- Job: hold a fuse box upright behind a service hatch in a robot's hull, so fuses can be changed from outside.
- Datum: the hull's flat floor and the box's vertical centre line.
- Fuse box: 72 mm wide, 92 mm high, 0.32 kg. Two M4 screws sit on the centre line, 39 and 145 mm above the floor, through feet 4 mm thick.
- The floor is welded 5052 aluminium, 5 mm thick, and is painted after welding.
- Behind the box's mounting face a turning shaft passes, 28 mm away.
- Load: vibration, and a 100 N pull by hand at the upper screw.
- Dry inside a sealed hull. There is no room for a spanner behind the box.
- 60 needed a year.

With no spanner access behind, the screws need threads in the panel itself. A plain upright plate of 5052-H32, welded to the floor of the same alloy, does this in one piece.

It is 10 mm thick, so an M4 x 12 screw through the 4 mm foot finds its full 8 mm of thread. It also leaves 18 mm to the turning shaft. A 100 N pull at 145 mm gives 14.5 N m at the weld. Over a section 84 mm wide that is 14,500/1,400 = 10.4 MPa, so no gusset is needed.

The plate is 84 mm wide, 6 mm more than the box on each side, and 165 mm high, which leaves 20 mm above the upper screw. The two top corners are rounded to 10 mm, since hands and cables pass them. Laser cutting gives the outline. The two holes are too narrow to laser-cut in 10 mm plate: they are drawn at the thread's outside diameter of 4 mm, and are drilled 3.3 mm and tapped M4. After tapping, the panel is welded in and painted with the hull, with both threads plugged against the paint.

CAD program (FreeCAD, mm):

```python
"""Fuse panel. y points up, and the hull's floor lies at y = 125; x = 0 is the box's centre line, and the box sits on the face at z = 10."""

import FreeCAD as App
import Part
from FreeCAD import Vector

BELLY_T = 5
BELLY_Z = 120
FLOOR_Z = BELLY_Z + BELLY_T
FUSE_PANEL = (84, 165, 10)
FUSE_BOX_Z = 217
BOXES = {"Fuse box": (92, 72, 36, 106)}

width, height, thickness = FUSE_PANEL
panel = Part.makeBox(width, height, thickness, Vector(-width / 2, FLOOR_Z, 0))
top_corners = [e for e in panel.Edges
               if e.BoundBox.ZLength > thickness / 2 and e.CenterOfMass.y > FLOOR_Z + height / 2]
panel = panel.makeFillet(10, top_corners)

for side in (-1, 1):
    y = FUSE_BOX_Z + side * BOXES["Fuse box"][3] / 2
    panel = panel.cut(Part.makeCylinder(4 / 2, thickness + 2, Vector(0, y, -1)))

result = panel
Part.show(result)
```
